- The grip by which a person steers and pushes a 133 kg floor scrubber, walking behind it.
- Datum: the vertical steering axis, heights from the floor.
- Two steel arms of 30 × 20 mm section carry it. They meet it 124 mm to each side, 33 mm ahead of the axis, 912 mm up.
- A switch box 116 mm wide reaches 80 mm behind the axis, between 854 and 910 mm up. Thumbs must reach its keys from the grip.
- Hands hold it between 750 and 1,050 mm up, from behind or at the sides.
- Load: 500 N down, anywhere on the grip.
- Knocks on door frames, wet gloves, disinfectant.
- 150 a year.

A hand wants a round bar, and the places to hold lie behind and at both sides, so one tube is bent into a bow that is open to the front. S235 tube of 22 × 2 mm welds straight to the steel arms and is then powder-coated.

The rear run lies 94 mm behind the axis and 872 mm up, 3 mm clear of the switch box, so thumbs reach the keys. From there the sides rise to 906 mm and turn inward to the arms. The bow is about 340 mm wide.

The worst place to lean is a rear corner. If one arm took it all, that would make 500 × 0.128 = 64 N·m where they meet. The tube's section modulus is 577 mm³, so that is 111 MPa.

All four bends have a 38 mm radius, so one bending tool makes them. At least 50 mm of straight tube is left between neighbouring bends for the clamp, and the arms meet the tube on straight lengths.

The part in CadQuery (millimetres):

```python
"""Handlebar. The floor is z = 0 and +y is forward; the steering axis stands at x = 0, y = -125."""

import cadquery as cq

HANDLE_D, HANDLE_WALL, HANDLE_BEND = 22, 2, 38
HANDLE_CORNER, HANDLE_KNEE, HANDLE_END = (148, -219, 872), (161, -118, 906), (100, -74, 916)

HANDLE = [HANDLE_CORNER, HANDLE_KNEE, HANDLE_END]
HANDLE = [cq.Vector(*q) for q in [(-x, y, z) for x, y, z in HANDLE[::-1]] + HANDLE]

route = cq.Wire.makePolygon(HANDLE).fillet(HANDLE_BEND)

result = (
    cq.Workplane(cq.Plane(origin=HANDLE[0], normal=HANDLE[1] - HANDLE[0]))
    .circle(HANDLE_D / 2)
    .circle(HANDLE_D / 2 - HANDLE_WALL)
    .sweep(route)
)
```
